This ring carries a robot's turning upper part on its base. Heights count from the base's top face, angles from the front. The base has a 250 mm bore, 8 mm deep, sixteen M8 threads on a 290 mm circle from 11.25°, and an 8 mm pin at radius 140, 0°. The waist reducer's fixed carrier, 170 mm across, stands at height 18 on nine M12 screws from below, on a 136 mm circle from 30°, with an 8 mm pin at 250°. Its turning case is 212 mm across from height 24, its screw heads reach radius 124 from height 47, and its flange, 272 mm across, starts at 54, with the upper part's underside at 72. A 60 mm cable sleeve comes up the middle, held by four M5 on a 78 mm circle. Old grease leaves the carrier at radius 72, 90°, and must get outside. To set the waist's zero, a 6 mm gauge pin comes down through the upper part at radius 142, 135°, and a zero mark sits on the outside at 270°, height 47, on two M3 screws 7 mm apart. The earth wire's lug is held by an M5 screw from below at radius 100, 180°. Moments reach 2,450 N m, or 4,900 in a stop. Yearly need: 300.

The ring passes a large tilting moment between two bolt circles, so it is ductile iron. All its hollows open upward or downward, so it can be sand-cast without a core, then turned on both sides and drilled.

An 18 mm web, 23 mm thick under the reducer, carries it in a 170 mm seat turned 3 mm deep. In a stop the worst M12 sees 4 × 4,900 / (9 × 0.136) = 16 kN, and the worst M8 4 × 4,900 / (16 × 0.29) = 4.2 kN.

The outer wall rises to 52 mm, 2 mm under the turning flange. Its inside radius of at least 126 mm clears the screw heads at 124. Sixteen scallops take iron from between the M8 screws and leave a boss under each.

Grease falls through an 8 mm hole into a cross drilling, which ends at an M10 plug on the outside. A recess round the sleeve's hole takes an O-ring.

The model, in build123d:

```python
"""Waist ring. z = 0 is the floor, the base's top face lies at z = 168, and +x is the front."""

import math
from collections import namedtuple
from functools import cache
from build123d import *

STOCK = 3
DRAFT = 1.5
LEAD_IN = 0.5
WIDE_FIT = 0.15
PITCH = {3: 0.5, 4: 0.7, 5: 0.8, 6: 1, 8: 1.25, 10: 1.5, 12: 1.75}
TAP_DRILL = {3: 2.5, 4: 3.3, 5: 4.2, 6: 5, 8: 6.8, 10: 8.5, 12: 10.2}
CLEAR = {3: 3.4, 4: 4.5, 5: 5.5, 6: 6.6, 8: 9, 10: 11, 12: 13.5}
CLINCH = {3: (4.2, 6.3, 1.5), 4: (5.4, 7.9, 2), 5: (6.4, 8.7, 2)}  # self-clinching nuts: hole, body, height
DOWELS = {4: 10, 6: 16, 8: 16}  # ISO 2338: length
GLAND_WIDE = 2.7
GLAND_DEEP = 1.5
WAIST_CARRIER = 170
CARRIER_BOLT_R = 68
WAIST_SEAL = (60, 80, 8)
BASE_HIGH = 168
BASE_R = 153
BASE_FOOT_R = 160
BASE_BORE = 250
FOOT_HIGH = 31
FOOT_TIP = 234
FLOOR_SQUARE, FLOOR_HOLE = 290, 18  # for M16 floor bolts
BOX_X = -272
DOOR_WIDE, DOOR_HIGH, DOOR_Z = 104, 108, 66
LUG_X = (-255, -225, -195)
LUG_HALF = 20
STOP_Z = 200
STOP_D = 18
RING_TOP, RING_KNEE, RING_BORE_R, RING_UNDER, RING_WEB, RING_BOLT_R, CARRIER_Z = 220, 200, 126, 163, 181, 145, 186
DRAIN_R = 72
DRAIN_Z = 178
EARTH_R = 100
FLOOR_COVER, FLOOR_RECESS, FLOOR_BOLT_R = 300, 5, 144
GUTTER_R = 142
WAIST_ZERO = 135
SLEEVE_BOLT_R = 39
MARK_HOLES = 7
ZERO_PIN = 6
X, Y, Z = Vector(1, 0, 0), Vector(0, 1, 0), Vector(0, 0, 1)
FLIP = Rot(180, 0, 0)


def facing(point, way=Z, x=None):
    """A place on a face whose normal is way."""
    return Location(Plane(point, x_dir=x or (Y if abs(way.X) > 0.9 else X), z_dir=way))


def polar(radius, angle):
    return radius * math.cos(math.radians(angle)), radius * math.sin(math.radians(angle))


def spread(face, radius, angles):
    return [face * Pos(*polar(radius, angle)) for angle in angles]


def circle(face, radius, count, start=0):
    return spread(face, radius, [start + 360 * k / count for k in range(count)])


def corners(face, wide, high):
    return [face * Pos(i * wide / 2, j * high / 2) for i, j in ((1, 1), (-1, 1), (-1, -1), (1, -1))]


def pair(face, apart):
    return [face * Pos(way * apart / 2, 0) for way in (-1, 1)]


Cut = namedtuple("Cut", "kind d depth places rough above", defaults=(0, 0))


def faced(d, places, rough=0, above=STOCK + 1):
    """A flat round seat; rough is the opening in its middle."""
    return Cut("faced", d, 0, places, rough, above)


def bored(d, depth, places, rough):
    """A seat of H7 with a lead-in, from a hole of diameter rough."""
    return Cut("bored", d, depth, places, rough)


def milled(d, depth, places, rough):
    return Cut("milled", d, depth, places, rough)


def sunk(d, places, above=STOCK):
    """A counterbore or spot face down to the places."""
    return Cut("sunk", d, 0, places, 0, above)


def drilled(d, depth, places):
    return Cut("drilled", d, depth, places)


def reamed(d, depth, places):
    return Cut("reamed", d, depth, places)


def dowel_seat(size, places):
    """A dowel is pressed in here, half its length deep."""
    return reamed(size, DOWELS[size] / 2, places)


def dowel_hole(size, places):
    """This slips over a dowel's free half."""
    return reamed(size, DOWELS[size] / 2 + 1, places)


def tapped(size, depth, places):
    return Cut("tapped", size, depth, places)


def tapped_through(size, thick, places):
    return Cut("tapped", size, thick + 2 * PITCH[size], places, thick)


def pilot_hole(cut):
    """Diameter and depth of the drilling under a thread or a reamed hole."""
    return (TAP_DRILL[cut.d], cut.depth + 2 * PITCH[cut.d]) if cut.kind == "tapped" else (cut.d - (0.2 if cut.d < 13 else 0.5), cut.depth + 1.5)


def cutter(cut):
    """The room that one hole of a cut takes."""
    r, top = (CLINCH[cut.d][0] if cut.kind == "clinched" else cut.d) / 2, cut.above or 0.5
    if cut.kind in ("tapped", "reamed"):
        d, deep = pilot_hole(cut)
        side = [(r, top), (r, -cut.depth), (d / 2, -cut.depth), (d / 2, -deep), (0, -deep - 0.3 * d)]
    elif cut.kind == "drilled":
        side = [(r, top), (r, -cut.depth), (0, -cut.depth - 0.3 * cut.d)]
    elif cut.kind == "bored":
        side = [(r + LEAD_IN, 0), (r, -LEAD_IN), (r, -cut.depth), (0, -cut.depth)]
    else:
        side = [(r, top), (r, -cut.depth), (0, -cut.depth)]
    return round_body([(0, side[0][1]), *side])


def machine(cuts):
    """Takes the cuts out of the part being built: faces and seats one by one, then all holes."""
    holes = []
    for cut in cuts.values():
        tool = cutter(cut)
        tools = [tool.moved(place) for place in cut.places]
        if cut.kind in ("drilled", "tapped", "reamed"):
            holes += tools
        else:
            add(tools, mode=Mode.SUBTRACT)
    if holes:
        add(holes, mode=Mode.SUBTRACT)


def outline(points, at=Location()):
    """A sketch through the points; a third number rounds that corner."""
    with BuildSketch() as sketch:
        Polygon(*[p[:2] for p in points], align=None)
        for p in points:
            if len(p) > 2:
                fillet(sketch.vertices().sort_by_distance((p[0], p[1], 0))[0], p[2])
    return sketch.sketch.moved(at)


def half_section(points):
    return outline(points, Location(Plane.XZ))


def rectangle(wide, high, corner, at=Location()):
    return outline([(i * wide / 2, j * high / 2, corner) for i, j in ((1, 1), (-1, 1), (-1, -1), (1, -1))], at)


def round_body(points, at=Location()):
    with BuildPart() as part:
        revolve(half_section(points), Axis.Z)
    return part.part.moved(at)


def pad(sketch, high, edge=2, draft=DRAFT):
    """A drafted extrusion with a rounded top edge."""
    with BuildPart() as part:
        extrude(sketch, high, taper=draft)
        if edge:
            fillet(part.faces().sort_by(Axis((0, 0, 0), sketch.face().normal_at()))[-1].edges(), edge)
    return part.part


def steps(*stages, lead=LEAD_IN):
    """The outside of a turned piece from (diameter, z0, z1), rising in z; lead breaks each outer edge."""
    line = []
    for k, (d, z0, z1) in enumerate(stages):
        low, high = k == 0 or stages[k - 1][0] < d, k == len(stages) - 1 or stages[k + 1][0] < d
        line += [(d / 2 - lead, z0), (d / 2, z0 + lead)] if low else [(d / 2, z0)]
        line += [(d / 2, z1 - lead), (d / 2 - lead, z1)] if high else [(d / 2, z1)]
    return line


def bores(*stages, lead=LEAD_IN):
    """The inside of a turned piece, from the same kind of list."""
    return [(-r, z) for r, z in steps(*[(-d, z0, z1) for d, z0, z1 in stages], lead=lead)][::-1]


BASE_TOP, REAR_FACE, FLOOR_COVER_AT = Pos(0, 0, BASE_HIGH), facing((BOX_X, 0, DOOR_Z), -X), Pos(0, 0, FLOOR_RECESS) * FLIP
RING_BOLTS = dict(radius=RING_BOLT_R, count=16, start=11.25)
DOOR_BOLTS = corners(Location(), DOOR_WIDE + 16, DOOR_HIGH - 18)
BASE_CUTS = {
    "sole": faced(2 * FOOT_TIP + 20, [FLIP]),
    "top": faced(2 * BASE_R + 6, [BASE_TOP], BASE_BORE - 2 * STOCK),
    "spigot bore": bored(BASE_BORE, 8, [BASE_TOP], BASE_BORE - 2 * STOCK),
    "rear face": faced(200, [REAR_FACE], 0, STOCK + 2),
    "floor bolt seats": sunk(36, corners(Pos(0, 0, FOOT_HIGH - 2), FLOOR_SQUARE, FLOOR_SQUARE), 2),
    "floor bolts": drilled(FLOOR_HOLE, FOOT_HIGH + STOCK + 1, corners(Pos(0, 0, FOOT_HIGH), FLOOR_SQUARE, FLOOR_SQUARE)),
    "levelling screws": tapped_through(8, FOOT_HIGH + STOCK, corners(Pos(0, 0, FOOT_HIGH), FLOOR_SQUARE - 44, FLOOR_SQUARE + 36)),
    "fixture holes": drilled(CLEAR[6], 32, circle(BASE_TOP, BASE_BORE / 2 + 7, 8, 22.5)),
    "floor dowels": reamed(10, 16, [FLIP * Pos(FLOOR_SQUARE / 2 + 18, side * (FLOOR_SQUARE / 2 - 22)) for side in (-1, 1)]),
    "cover recess": milled(FLOOR_COVER + 2, FLOOR_RECESS, [FLIP], 2 * (BASE_FOOT_R - 22)),
    "cover bolts": tapped_through(4, 11, circle(FLOOR_COVER_AT, FLOOR_BOLT_R, 6, 30)),
    "ring bolts": tapped(8, 18, circle(BASE_TOP, **RING_BOLTS)),
    "ring dowel": dowel_seat(8, spread(BASE_TOP, RING_BOLT_R - 5, [0])),
    "plate bolts": tapped(5, 12, [REAR_FACE * place for place in DOOR_BOLTS]),
    "stop pin": reamed(STOP_D, LUG_X[2] - LUG_X[1] + 2, [facing((LUG_X[1] - 0.5, 0, STOP_Z), -X)]),
    "stop set screw": tapped(6, LUG_HALF - STOP_D / 2 + 2, [facing(((LUG_X[1] + LUG_X[2]) / 2, LUG_HALF - 1, STOP_Z), Y)]),
}
RING_SOLE = Pos(0, 0, RING_UNDER) * FLIP
CARRIER_BOLTS, CARRIER_SEAT = dict(radius=CARRIER_BOLT_R, count=9, start=10), Pos(0, 0, CARRIER_Z)
DRAIN_SEAT = facing((0, BASE_R - 2, DRAIN_Z), Y)  # the waist's old grease leaves here
RING_PAD, RING_PADS = 20, [Rot(0, 0, angle) * Pos(BASE_R - 14.5, 0, RING_KNEE - 4) for angle in (-90, WAIST_ZERO)]
RING_MARK = RING_PADS[0] * Pos(RING_PAD / 2, 0) * Rot(0, -DRAFT, 0) * facing((0, 0, RING_TOP - RING_KNEE - 1), X)
RING_CUTS = {
    "ring bolts": drilled(CLEAR[8], RING_TOP - BASE_HIGH + 1, circle(Pos(0, 0, RING_TOP), **RING_BOLTS)),
    "carrier bolts": drilled(CLEAR[12], CARRIER_Z - RING_UNDER + 1, circle(RING_SOLE, **CARRIER_BOLTS)),
    "sleeve bolts": tapped(5, 12, circle(RING_SOLE, SLEEVE_BOLT_R, 4, 45)),
    "base dowel": dowel_hole(8, [place * FLIP for place in BASE_CUTS["ring dowel"].places]),
    "carrier dowel": dowel_seat(8, spread(CARRIER_SEAT, CARRIER_BOLT_R, [250])),
    "drain seat": sunk(18, [DRAIN_SEAT]),
    "drain": tapped(10, 13, [DRAIN_SEAT]),
    "drain way": drilled(TAP_DRILL[10], DRAIN_SEAT.position.Y - DRAIN_R + 1, [DRAIN_SEAT]),
    "drain mouth": drilled(8, CARRIER_Z - DRAIN_Z, spread(CARRIER_SEAT, DRAIN_R, [90])),
    "zero hole": reamed(ZERO_PIN, 10, spread(Pos(0, 0, RING_TOP), GUTTER_R, [WAIST_ZERO])),
    "mark bolts": tapped(3, 7, pair(RING_MARK, MARK_HOLES)),
    "earth bolt": tapped(5, 12, [RING_SOLE * Pos(-EARTH_R, 0) * Rot(0, 0, 70)]),
}
RING_TURNED = {
    "top": [(BASE_R + 5, RING_TOP), (RING_BORE_R - 5, RING_TOP)],
    "seat": [(WAIST_CARRIER / 2 + 15, CARRIER_Z + 3), *bores((WAIST_SEAL[0], RING_UNDER + GLAND_DEEP, CARRIER_Z), (WAIST_CARRIER, CARRIER_Z, CARRIER_Z + 3))],
    "sole": [(WAIST_SEAL[0] / 2 + GLAND_WIDE, RING_UNDER + GLAND_DEEP), (WAIST_SEAL[0] / 2 + GLAND_WIDE, RING_UNDER),
             ((BASE_BORE - WIDE_FIT) / 2 - LEAD_IN, RING_UNDER), ((BASE_BORE - WIDE_FIT) / 2, RING_UNDER + LEAD_IN), ((BASE_BORE - WIDE_FIT) / 2, BASE_HIGH), (BASE_R + 5, BASE_HIGH)],
}


@cache
def waist_ring_casting():
    low, hole, hub = BASE_HIGH - STOCK, WAIST_SEAL[0] / 2 - STOCK, WAIST_CARRIER / 2 + 10
    with BuildPart() as part:
        revolve(half_section([(hole - 1, RING_UNDER - STOCK), (BASE_BORE / 2 + STOCK, RING_UNDER - STOCK), (BASE_BORE / 2 + STOCK + 1, low), (BASE_R + 0.5, low), (BASE_R - 0.5, RING_TOP + STOCK),
                              (RING_BORE_R + 1.5, RING_TOP + STOCK), (RING_BORE_R, RING_WEB, 6), (hub + 3, RING_WEB, 3), (hub, CARRIER_Z + 3 + STOCK), (hole, CARRIER_Z + 3 + STOCK), (hole - 2, low)]), Axis.Z)
        # sixteen scallops leave a boss under each screw
        scallop = [outline([(r, -half), (BASE_R + 10, -half), (BASE_R + 10, half), (r, half)], Pos(0, 0, z)).wire() for z, r, half in ((RING_KNEE - 3, BASE_R + 1.5, 20), (RING_TOP + STOCK + 1, 135, 21))]
        with PolarLocations(0, 16):
            add(Solid.make_loft(scallop, ruled=True), mode=Mode.SUBTRACT)
        # pads for the zero mark and the zero hole, and a rib over the drain
        add([pad(rectangle(RING_PAD, RING_PAD + 2, 2, place), RING_TOP + STOCK - place.position.Z, 0) for place in RING_PADS])
        add(pad(rectangle(20, RING_BORE_R - hub + 12, 2, Pos(0, (hub + RING_BORE_R) / 2, DRAIN_Z)), 10, 1))
    return part.part


@cache
def make_waist_ring():
    top, seat, sole = RING_TURNED.values()
    with BuildPart() as part:
        add(waist_ring_casting())
        revolve(half_section([*top, (top[1][0], RING_TOP + 10), (seat[0][0], RING_TOP + 10), *seat, *sole, (BASE_R + 5, RING_UNDER - 10), (0, RING_UNDER - 10), (0, RING_TOP + 20), (BASE_R + 5, RING_TOP + 20)]), Axis.Z, mode=Mode.SUBTRACT)
        machine(RING_CUTS)
    return part.part


result = make_waist_ring()
```
